When a robot's shoulder joint overruns at full speed, this part catches it softly at either end of the swing. 3,000 are needed a year.

Angles are from the middle of a fixed shelf behind the joint, heights from the shelf's top.

- Two M10 cap screw heads, Ø16 x 10 high, stand on the shelf on radius 82 mm at ±14°. They hold the part and take the blow; each screw shears at 42 kN.
- The moving stop is a Ø16 head on the same radius, between heights 1.5 and 11.5 mm. It must first touch at 46.5° on either side.
- The blow is about 125 J. The part may be renewed afterwards.
- The moving arm's underside passes at height 11.5 mm. Inside radius 66.5 mm a fixed ring stands up to height 1.5 mm.
- It must go on and come off without tools.

One curved piece can serve both ends of the swing. I give it round noses of 14 mm radius, centred 31.1° from the middle. A Ø16 head then touches at 46.5°, as asked.

Between nose and screw head lie 30 mm of material. If 125 J squeeze half of that, the peak is about 2 x 125 / 0.015 = 17 kN, well under the screw's 42 kN. This is an estimate to be tested. The test needs the arm's underside in place: urethane keeps its volume, so squeezed to half its length it would swell from 10 to about 14 mm high. The arm stops it at 11.5 mm, which makes it stiffer and can raise the peak. The material must be tough and hard, so I use urethane of 60 Shore D, injection moulded.

The width of 28 mm leaves 5.5 mm beside each hole and 1.5 mm to the fixed ring, or 0.4 mm at the noses if the buffer twists in its play. The height of 10 mm matches the heads and, at rest, stays 1.5 mm under the arm. The holes are Ø17 at the foot and Ø17.2 at the top, so the buffer drops over the heads and lies there by its weight. With the arm turned aside, it lifts off by hand. Holes of Ø15.4 at the foot and Ø15.6 at the top would hold it by their grip, but they would have to stretch by 3% over the Ø16 heads. With a modulus of about 200 MPa the buffer would then press on each head with some 2.7 MPa over 500 mm², and at a friction of 0.3 take about 400 N per head, 800 N in all, to slide on or off. Bare hands can't do that. Holes of Ø16.4 could still bind, since a knurled M10 head may measure Ø16.27, and moulded holes and their spacing vary by a few tenths. The arm above keeps the buffer from climbing off in a blow. The play of 0.5 mm to each side lets the buffer shift and twist, which moves the first touch by 0.45° at most, well within the 1.5° between the end of the working swing and the buffer. The sides have 1° of draft.

CAD program (CadQuery, mm):

```python
"""Stop buffer."""

import math
import cadquery as cq

J1_RANGE = 132
J1_OVER = 1.5
CAP = {3: (5.5, 2.5), 4: (7, 3), 5: (8.5, 4), 6: (10, 5), 8: (13, 6), 10: (16, 8)}
DRAFT = 1
J1_STOP_R = 82
J1_STOP_PITCH = 14
J1_BUFFER_W = 28
J1_BUFFER_H = 10


def tan(degrees):
    return math.tan(math.radians(degrees))


def polar(r, degrees, x=0):
    return x + r * math.cos(math.radians(degrees)), r * math.sin(math.radians(degrees))


J1_BUFFER_ANGLE = 180 - J1_RANGE - J1_OVER - math.degrees(2 * math.asin((CAP[10][0] + J1_BUFFER_W) / 4 / J1_STOP_R))  # from a buffer's middle to the centre of each nose
J1_STOPS = [polar(J1_STOP_R, 90 - side * J1_STOP_PITCH) for side in (1, -1)]


def drafted(r, height, angle=DRAFT):
    """A boss of radius r at its foot that widens upward."""
    return cq.Solid.makeCone(r, r + height * tan(angle), height)


def arc_slot(r, half, width, height, angle):
    """Round-ended, on a circle about the origin, half degrees to each side of +y, narrowing upward."""
    foot = width / 2
    top = foot - height * tan(angle)
    bar = (
        cq.Workplane("XZ")
        .polyline([(r - foot, 0), (r + foot, 0), (r + top, height), (r - top, height)])
        .close()
        .revolve(2 * half, (0, 0, 0), (0, 1, 0))
        .rotate((0, 0, 0), (0, 0, 1), 90 - half)
    )
    nose = (
        cq.Workplane("XZ")
        .polyline([(r, 0), (r + foot, 0), (r + top, height), (r, height)])
        .close()
        .revolve(180, (r, 0, 0), (r, 1, 0))
        .rotate((0, 0, 0), (0, 0, 1), 90 + half)
    )
    return bar.union(nose).union(nose.mirror("YZ"))


high = J1_BUFFER_H
stops = J1_STOPS
d = 10

pad = arc_slot(J1_STOP_R, J1_BUFFER_ANGLE, J1_BUFFER_W, high, DRAFT)
hole = drafted(CAP[d][0] / 2 + 0.5, high, 0.6)  # loose over the heads, so that it goes on and off by hand
pad = pad.cut(cq.Workplane("XY").pushPoints(stops).eachpoint(lambda loc: hole.moved(loc)))

result = pad
```
